- Carries a robot joint's torque from its reducer to its output hub, and lets that torque be measured.
- Torque: up to 204 N m either way; readings are wanted to 230 N m.
- Datum: the joint's output face, z = 0; the reducer lies toward -z.
- Output hub: a socket from z = -10 upward, 21 mm across with eight round lobes of 2 mm radius centred on its wall. From -10 to -21.5 the hub leaves a 28 mm bore.
- Reducer cup: seats at z = -27.5, with a 20 mm bore, eight 5.5 mm holes on a 15 mm radius (first at 22.5°) and two 4 mm dowel positions at 90° and 270°.
- Amplifier board: a ring with a 40.4 mm bore, just above the cup.
- A 5 mm tube on the axis takes the signal lead backward. A fast shaft begins at z = -34.2.
- Sealed, lightly greased, -10 to 35 °C. A 16 mm sealing cap, pressed into this part's bore from z = 0 to -4, closes it at the output face.
- 36 a year.

The part must twist enough to be read and still survive 230 N m, so I put all the strain in one plain neck. It is 21 mm outside and 16 mm inside, 11 mm long between shoulders. At 230 N m the shear stress is 230,000 × 10.5/12,660 = 191 MPa, or about 1,200 microstrain at 45°. Quenched and tempered 42CrMo4 yields at about twice that.

Above the neck, eight lobes fill the hub's socket with 0.015 mm of interference on the radius, so there is no play when torque reverses. Below it, a 40 mm flange, 5 mm thick, has eight M5 threads and two reamed dowel holes. A 20 mm spigot centres the cup, and its small bore holds the lead tube.

A narrow step on the flange supports the amplifier board, and a 2 mm side hole brings its lead inside. Everything round is turned from both ends; the lobes are then milled.

The part in build123d (millimetres):

```python
"""Torque sensor. Its spline is pressed into the output hub. Strain gauges read the twist of the thin neck; their foils are not drawn."""

from collections import defaultdict, namedtuple
from math import cos, hypot, radians, sin
from build123d import *

PITCH = {3: 0.5, 4: 0.7, 5: 0.8, 6: 1}
DRILL_POINT = 0.3  # 118 degrees, in diameters
LEAD = 0.4  # lead-in chamfers
SLIP = 0.015  # off the radius of a spigot or a bonded seat
TIGHT = 0.015  # on the radius of a pressed shaft
FLEX_BOLT_R = 15
FLEX_DOWEL = 4
LOBES, LOBE_R, LOBE_Z, GAUGE_R, GAUGE_BORE = 8, 2, -10, 10.5, 8
SENSOR_R = 20
SENSOR_TIP = 0.5
SENSOR_TOP = -22.5
SENSOR_END = -33.5
AMPLIFIER_Z = -26
FLEX_Z = -27.5
FLEX_BORE = 10
TUBE_R = 2.5


def polar(radius, angle, about=(0, 0)):
    return (about[0] + radius * cos(radians(angle)), about[1] + radius * sin(radians(angle)))


def circle_of(radius, count, start=0, about=(0, 0)):
    return [polar(radius, start + 360 * k / count, about) for k in range(count)]


Holes = namedtuple("Holes", "kind d face points depth blind head sink pointed", defaults=(False, None, None, False))


def above(z):
    return Plane((0, 0, z), (1, 0, 0), (0, 0, 1))


def below(z):
    """Looks down: its y runs against the piece's."""
    return Plane((0, 0, z), (1, 0, 0), (0, 0, -1))


def beside(angle, distance, z=0, about=(0, 0)):
    """Looks outward at that angle; its y is the piece's z."""
    return Plane((*polar(distance, angle, about), z), (*polar(1, angle + 90), 0), (*polar(1, angle), 0))


def tapped(size, face, points, depth, blind=False):
    return Holes("tap", size, face, points, depth, blind)


def drilled(d, face, points, depth, blind=False):
    return Holes("drill", d, face, points, depth, blind)


def reamed(d, face, points, depth, blind=False):
    return Holes("ream", d, face, points, depth, blind)


def core_of(holes):
    """Diameter and depth of the drill that goes ahead of a tap or a reamer."""
    if holes.kind == "tap":
        return holes.d - PITCH[holes.d], holes.depth + 2 * PITCH[holes.d] * holes.blind
    return (round(holes.d - 0.2, 1), holes.depth + holes.blind) if holes.kind == "ream" else (holes.d, holes.depth)


DOWN = (Align.CENTER, Align.CENTER, Align.MAX)
CENTRE = [(0, 0)]


def drill(*sets):
    """Cuts these holes in the part that is being built."""
    for holes in sets:
        with Locations(*[holes.face.location * Pos(*p) for p in holes.points]):
            Cylinder(holes.d / 2, holes.depth, align=DOWN, mode=Mode.SUBTRACT)
            if holes.blind and holes.kind != "drill":
                Cylinder(core_of(holes)[0] / 2, core_of(holes)[1], align=DOWN, mode=Mode.SUBTRACT)
            if holes.pointed:
                with Locations((0, 0, -holes.depth)):
                    Cone(0, core_of(holes)[0] / 2, DRILL_POINT * core_of(holes)[0], align=DOWN, mode=Mode.SUBTRACT)
            if holes.head:
                Cylinder(holes.head[0] / 2, holes.head[1], align=DOWN, mode=Mode.SUBTRACT)
            if holes.sink:
                Cone(holes.d / 4, holes.sink / 2, holes.sink / 2 - holes.d / 4, align=DOWN, mode=Mode.SUBTRACT)


def chamfered(outline):
    """Corners (r, z); a third number chamfers that corner."""
    points = []
    for k, (r, z, *size) in enumerate(outline):
        for other in (outline[k - 1], outline[(k + 1) % len(outline)]) if size else ():
            share = size[0] / hypot(other[0] - r, other[1] - z)
            points.append((r + (other[0] - r) * share, z + (other[1] - z) * share))
        if not size:
            points.append((r, z))
    return points


def half_section(outline):
    with BuildSketch(Plane.XZ) as section:
        with BuildLine():
            Polyline(*chamfered(outline), close=True)
        make_face()
    return section.sketch


def kinks(sketch):
    """The vertices at which an outline has a corner."""
    ends = defaultdict(list)
    for edge in sketch.edges():
        for t in (0, 1):
            ends[round((edge @ t).X, 2), round((edge @ t).Y, 2)].append(edge % t)
    return [v for v in sketch.vertices() if len(ways := ends[round(v.X, 2), round(v.Y, 2)]) == 2 and ways[0].cross(ways[1]).length > 0.01]


FLEX_PINS = circle_of(FLEX_BOLT_R, 2, 90)
FLEX_BOLTS = circle_of(FLEX_BOLT_R, 8, 22.5)


def lobes(z, oversize=0):
    """The round-flanked spline between torque sensor and output hub."""
    with BuildSketch(above(z)) as outline:
        Circle(GAUGE_R + oversize)
        with PolarLocations(GAUGE_R, LOBES, 180 / LOBES):
            Circle(LOBE_R + oversize)
        fillet(kinks(outline), LOBE_R - oversize)
    return outline.sketch


SENSOR_HEAD_R = GAUGE_R + 3
TORQUE_SENSOR = [(GAUGE_BORE, SENSOR_TIP, LEAD), (SENSOR_HEAD_R, SENSOR_TIP, 1.6), (SENSOR_HEAD_R, LOBE_Z - 1.5), (GAUGE_R, LOBE_Z - 1.5, 1), (GAUGE_R, SENSOR_TOP, 1), (SENSOR_R, SENSOR_TOP, LEAD),
                 (SENSOR_R, AMPLIFIER_Z), (SENSOR_R + 2, AMPLIFIER_Z), (SENSOR_R + 2, FLEX_Z + 0.5), (SENSOR_R, FLEX_Z + 0.5), (SENSOR_R, FLEX_Z), (FLEX_BORE - SLIP, FLEX_Z),
                 (FLEX_BORE - SLIP, SENSOR_END, LEAD), (TUBE_R, SENSOR_END), (TUBE_R, FLEX_Z), (GAUGE_BORE, FLEX_Z)]
SENSOR_LEAD_Z = SENSOR_TOP - 1.85
TORQUE_SENSOR_HOLES = [tapped(5, below(FLEX_Z), FLEX_BOLTS, SENSOR_TOP - FLEX_Z), reamed(FLEX_DOWEL, below(FLEX_Z), FLEX_PINS, SENSOR_TOP - FLEX_Z),
                       drilled(2, beside(0, SENSOR_R, SENSOR_LEAD_Z), CENTRE, SENSOR_R - GAUGE_BORE + 0.5)]

with BuildPart() as sensor:
    revolve(half_section(TORQUE_SENSOR), Axis.Z)
    with BuildSketch(above(LOBE_Z)):
        Circle(SENSOR_R)
        add(lobes(0, TIGHT), mode=Mode.SUBTRACT)
    extrude(amount=SENSOR_TIP - LOBE_Z, mode=Mode.SUBTRACT)
    drill(*TORQUE_SENSOR_HOLES)

result = sensor.part
```
